To fit a gauge head to screwed ports, a short gas pipe needs a flange that seals against a KF10 centring ring and is pulled in by a nut.

All positions are from the seal face.

- Centring ring: a 12 mm lip enters a recess 12.2 mm across and 2.5 mm deep. Its O-ring bears on the face between 15 and 26.2 mm diameter.
- Nut: M33 x 1.5 internal thread, covering from the face to 6.6 mm behind it.
- Pipe: brass, 14 mm outside, 6 mm bore, coming from behind. It is joined for good and leak-tight, with its end 2.5 mm from the face.
- Tightening the nut puts 2 N m through the pipe joint.
- Vacuum down to 0.001 mbar, or 2 bar, inside; no baking.
- 3,000 a year.

This is a plain turned ring, and free-cutting brass suits it: it threads cleanly, solders well to the brass pipe and is acceptable in an unbaked vacuum of 0.001 mbar.

The outside carries the M33 x 1.5 thread over the full 6 mm, which stays inside the nut's 6.6 mm. Chamfers of 0.8 mm start the thread and leave 4.4 mm of full form, about three turns. The seal face is still flat out to 31.4 mm, beyond the O-ring's 26.2.

From behind, a 14.1 mm socket takes the pipe with 0.05 mm a side for silver solder. It ends where the 12.2 mm recess begins, so the pipe stops on a small step at the right depth.

The soldered length, less the 0.3 mm lead-in, is 3.2 mm. Under 2 N m the shear is 2,000 / (141 mm² x 7 mm) = 2 MPa, low for silver solder.

The model, in CadQuery:

```python
"""Adapter flange."""

import cadquery as cq

KF_RECESS_D, KF_RECESS = 12.2, 2.5
EDGE = 0.3  # broken edges of turned pieces
JOINT_GAP = 0.1  # on the diameter of turned seats that are brazed, soldered or welded
NUT_THREAD_D = 33
ADAPTER_T = 6
SHANK_D = 14
THREAD_CHAMFER = 0.8

rim, socket = NUT_THREAD_D / 2, (SHANK_D + JOINT_GAP) / 2

# KF10 seal face and recess
flange = (
    cq.Workplane("XZ")
    .polyline([
        (KF_RECESS_D / 2, 0),
        (rim - THREAD_CHAMFER, 0),
        (rim, THREAD_CHAMFER),
        (rim, ADAPTER_T - THREAD_CHAMFER),
        (rim - THREAD_CHAMFER, ADAPTER_T),
        (socket + EDGE, ADAPTER_T),
        (socket, ADAPTER_T - EDGE),
        (socket, KF_RECESS),
        (KF_RECESS_D / 2, KF_RECESS),
    ])
    .close()
    .revolve(360, (0, 0, 0), (0, 1, 0))
)

result = flange
```
